The low rear part of a robot cabinet needs a removable top that keeps carton dust off the electrics. From its rear edge and centre line, it lies on 40 mm wide rails centred 268 mm either side, between side panels 576 mm apart, and runs under an upright panel whose inner face is at 547 mm; M4 threads wait in the rails at 125 and 485 mm. Four welded 38 mm table spacers rise through it at 21 and 235 mm over the rails, a valve lead comes up at 105 mm, 125 mm left of centre as seen from the rear, and the top must be earthed; 40 a year.

Rails carry this cover on both sides and the neighbouring panels hide its side edges, so it can stay a flat 2 mm steel sheet, laser-cut, with no folds. It measures 547 × 574 mm, which leaves 1 mm of play on each side. At the whole 576 mm between the side panels it would have none, and on a welded and coated frame it would jam or push the panels out. The rails lie under both gaps and catch the dust that falls in.

The spacers reach out to the line of the sheet's side edges, which leaves no material for round holes. I cut notches 52 mm wide that open to the edge; the rear two take the sheet's corners with them. They clear each spacer by at least 7 mm fore and aft and by 5 mm on the inside, so that the weld at its foot doesn't lift the sheet. These gaps stay open to dust, and only the table above shelters them. The screw holes are 5.5 mm for M4, because welded rails are never quite in place. The valve lead gets a 20 mm hole for a rubber grommet. An earth stud is welded underneath before powder coating and masked, since the powder would insulate it.

The model, in CadQuery:

```python
"""Low deck. Its rear edge lies at x = -705 and x runs forward; y = 0 is the centre line, +y is left as seen from the rear, and z = 0 is the underside."""

import cadquery as cq

SHEET = 2
HALF_W = 290
REAR_X = -705
STEP_X = -160
POST = 40
PANEL_HOLE = 5.5
POST_Y = HALF_W - SHEET - POST / 2
LOW_DECK_SCREW_X = (-580, -220)
DECK_PLAY = 1  # a side, between the side panels on the welded and coated frame
GROMMET_D = 20
PUSHER_Y = 35
SPACER_D = 38
SPACER_X = (-684, -470)
VALVE_AT = (-600, PUSHER_Y)
VALVE_WAY = (VALVE_AT[0], 125)  # its lead comes up here
SIDES = (1, -1)

LOW_DECK_SCREWS = [(x, side * POST_Y) for side in SIDES for x in LOW_DECK_SCREW_X]
INSIDE_Y = HALF_W - SHEET

cover = (
    cq.Workplane("XY")
    .moveTo((REAR_X + STEP_X + SHEET) / 2, 0)
    .rect(STEP_X + SHEET - REAR_X, 2 * (INSIDE_Y - DECK_PLAY))
    .extrude(SHEET)
    .faces(">Z")
    .workplane(origin=(0, 0, SHEET))
    .pushPoints(LOW_DECK_SCREWS)
    .hole(PANEL_HOLE)
    .faces(">Z")
    .workplane(origin=(0, 0, SHEET))
    .pushPoints([VALVE_WAY])
    .hole(GROMMET_D)
)

# notches round the table's spacers and their welds
notches = (
    cq.Workplane("XY")
    .pushPoints([(x, side * INSIDE_Y) for side in SIDES for x in SPACER_X])
    .rect(SPACER_D + 14, 2 * (INSIDE_Y - POST_Y) + SPACER_D + 10)
    .extrude(SHEET)
    .edges("|Z")
    .fillet(4)
)

result = cover.cut(notches)
```
